Operators watch the machine through an opening in its steel hood, 588 mm wide and 487 high. You're designing the pane that closes it from inside.

From the opening's edges, eight M4 studs stand 12 mm outward: one at each corner and one at the middle of each side. They reach 10 mm in from the sheet, and a 2 mm retaining ring and 3.2 mm nuts go on after the pane. Switch magnets start 29 mm below the opening, so that's the room all round.

The pane must stop a 450 g part thrown at 2 m/s without splintering. The hall can be 30 K warmer than on the day of fitting. Sixty a year.

A thrown part brings 0.5 × 0.45 × 2² = 0.9 J. Acrylic could crack and splinter, so the pane is tinted polycarbonate, routed from 4 mm sheet. With ring and nut the stack is 9.2 mm, which the 10 mm studs still hold.

It overlaps the opening by 24 mm on every side, enough to surround the studs and still miss the magnets by 5 mm. That makes it 636 x 535 mm, with 8 mm corners.

Polycarbonate grows more than the steel round it. Over the 612 mm between the outer studs, 30 K adds about 53 × 10⁻⁶ × 612 × 30 = 1.0 mm. The holes are therefore 7 mm for 4 mm studs, which leaves 1.5 mm all round. With tight holes the pane would bow or crack at the studs.

The model, in build123d:

```python
"""Window, drawn where it sits in the machine with the hood shut: x to the right, y to the back, z up from the floor.
The hood's outer face lies at y = -862, the middle of its opening at x = -24, z = 1400.5."""

import math
from build123d import *

UP = Vector(0, 0, 1)
EAST = Vector(1, 0, 0)
BACK = Vector(0, 1, 0)
CUT = Mode.SUBTRACT


def at(point, z=UP, x=None):
    """A frame at point, with its z along z."""
    z = Vector(z).normalized()
    return Plane(origin=tuple(point), z_dir=z, x_dir=x or (EAST if abs(z.X) < 1e-6 else UP.cross(z))).location


SHEET = 2
BAY_X = -24
HOOD_Y = -862
WINDOW_X, WINDOW_Z, PANE, PANE_LAP = (BAY_X - 294, BAY_X + 294), (1157, 1644), 4, 24
WINDOW_STUDS = [(x, HOOD_Y, z) for x in (WINDOW_X[0] - 12, BAY_X, WINDOW_X[1] + 12)
                for z in (WINDOW_Z[0] - 12, sum(WINDOW_Z) / 2, WINDOW_Z[1] + 12) if (x, z) != (BAY_X, sum(WINDOW_Z) / 2)]


def rods(d, points, way, length, mode=Mode.ADD):
    """Round bosses or holes that start at the points."""
    with Locations(*[at(p, way) for p in points]):
        Cylinder(d / 2, length, align=(Align.CENTER, Align.CENTER, Align.MIN), mode=mode)


def rect(u, v, r=0):
    return [(u[0], v[0], r), (u[1], v[0], r), (u[1], v[1], r), (u[0], v[1], r)]


def outline_face(corners):
    """A face through corners (u, v) or (u, v, radius)."""
    face = Face(Wire.make_polygon([c[:2] for c in corners]))
    for r in {c[2] for c in corners if len(c) > 2 and c[2]}:
        face = face.fillet_2d(r, [v for v in face.vertices() if any(c[2:] == (r,) and math.dist(c[:2], (v.X, v.Y)) < 1e-6 for c in corners)])
    return face


def slab(axis, span, *outlines, mode=Mode.ADD):
    """Outlines extruded along "x" (drawn in y, z), "y" (in x, z) or "z" (in x, y) between the span's limits."""
    low, high = sorted(span)
    plane = {"x": Plane.YZ.offset(low), "y": Plane.XZ.offset(-high), "z": Plane.XY.offset(low)}[axis]
    extrude([plane * outline_face(o) for o in outlines], amount=high - low, dir=plane.z_dir, mode=mode)


def pane_outline(lap, r):
    return rect((WINDOW_X[0] - lap, WINDOW_X[1] + lap), (WINDOW_Z[0] - lap, WINDOW_Z[1] + lap), r)


with BuildPart() as window:
    slab("y", (HOOD_Y + SHEET, HOOD_Y + SHEET + PANE), pane_outline(PANE_LAP, 8))
    rods(7, WINDOW_STUDS, BACK, SHEET + PANE, CUT)  # room to grow with heat

result = window.part
```
